- Takes the motor's torque through the middle of a crane's hoist drum to the gearbox at the far end.
- Measured from the shaft's gearbox end: a sleeve with a 19 mm bore grips the first 36 mm.
- A seal runs on it at 113 to 120 mm, with a 19 mm lip.
- A set collar, bore 19.1 mm, sits at 409 to 423 mm.
- A coupling hub, bore 19 mm, grips 423 to 453 mm.
- The motor's own shaft begins at 467 mm and must not be touched.
- Sleeve and hub have 6 mm keyways.
- Torque: 31 N m rated, 68 N m at starting; 1,380 rpm, reversing.
- Eighty a year.

Every neighbour asks for 19 mm, so the shaft needs no steps. I saw C45 bar to 457 mm and grind it centreless to 19.04 mm over its whole length. That gives the sleeve and the hub a 0.04 mm press and the seal a smooth track. But square, sharp ends would cut the seal's lip, which goes on over the motor end. So both ends have a turned chamfer, 3 mm long and down to 17 mm diameter; the open keyseat is taped over while the seal passes. The chamfer leaves the sleeve 33 of its 36 mm to grip, and the hub all of its 30 mm. It ends 10 mm short of the motor's shaft.

Two keyseats for 6 × 6 × 25 mm keys have their middles 18 mm from the shaft's ends, so the shaft can go in either way round. Their floors leave 15.5 mm of depth. At starting the shear there is 16 × 68,500 / (π × 15.5³) = 94 MPa, which C45 stands.

Whirling is no concern. Held only at its ends, the bare shaft would become critical near 11,000 rpm, almost eight times its running speed.

CAD program (FreeCAD, mm):

```python
"""Lift through shaft. Its gearbox end lies at z = -12, and z runs toward the motor."""

import FreeCAD as App
import Part
from FreeCAD import Vector

X = Vector(1, 0, 0)
PRESS = 0.04
LIFT_L = 550
FAST_D = 19  # ends of motor shaft and input pinion, and the shaft between them
KEYS = {  # DIN 6885: shaft, width, height, length, middle
    "through": (FAST_D, 6, 6, 25, 6)}
THROUGH_FROM = -12
THROUGH_SHORT = 105
LEAD_IN_D, LEAD_IN_L = 17, 3  # chamfer on both ends, so that the seal's lip slides on uncut


def key_floor(key): return key[0] / 2 - 3.5


def key_seat(key):
    """Face of a parallel key on the floor of its seat, on the +x side of the shaft."""
    x, r, middle = key_floor(key), key[1] / 2, key[4]
    low, high = middle - key[3] / 2, middle + key[3] / 2
    a, b = Vector(x, -r, low + r), Vector(x, -r, high - r)
    c, d = Vector(x, r, high - r), Vector(x, r, low + r)
    return Part.Face(Part.Wire([
        Part.LineSegment(a, b).toShape(),
        Part.Arc(b, Vector(x, 0, high), c).toShape(),
        Part.LineSegment(c, d).toShape(),
        Part.Arc(d, Vector(x, 0, low), a).toShape(),
    ]))


def through_keys(length): return [KEYS["through"], (*KEYS["through"][:4], length - THROUGH_SHORT - 18)]


length = LIFT_L

end = length - THROUGH_SHORT
lead_in_r, shaft_r = LEAD_IN_D / 2, (FAST_D + PRESS) / 2
part = Part.makeCylinder(shaft_r, end - THROUGH_FROM - 2 * LEAD_IN_L, Vector(0, 0, THROUGH_FROM + LEAD_IN_L))
part = part.multiFuse([
    Part.makeCone(lead_in_r, shaft_r, LEAD_IN_L, Vector(0, 0, THROUGH_FROM)),
    Part.makeCone(shaft_r, lead_in_r, LEAD_IN_L, Vector(0, 0, end - LEAD_IN_L)),
]).removeSplitter()
for key in through_keys(length):
    part = part.cut(key_seat(key).extrude(X * 10))

result = part
Part.show(result)
```
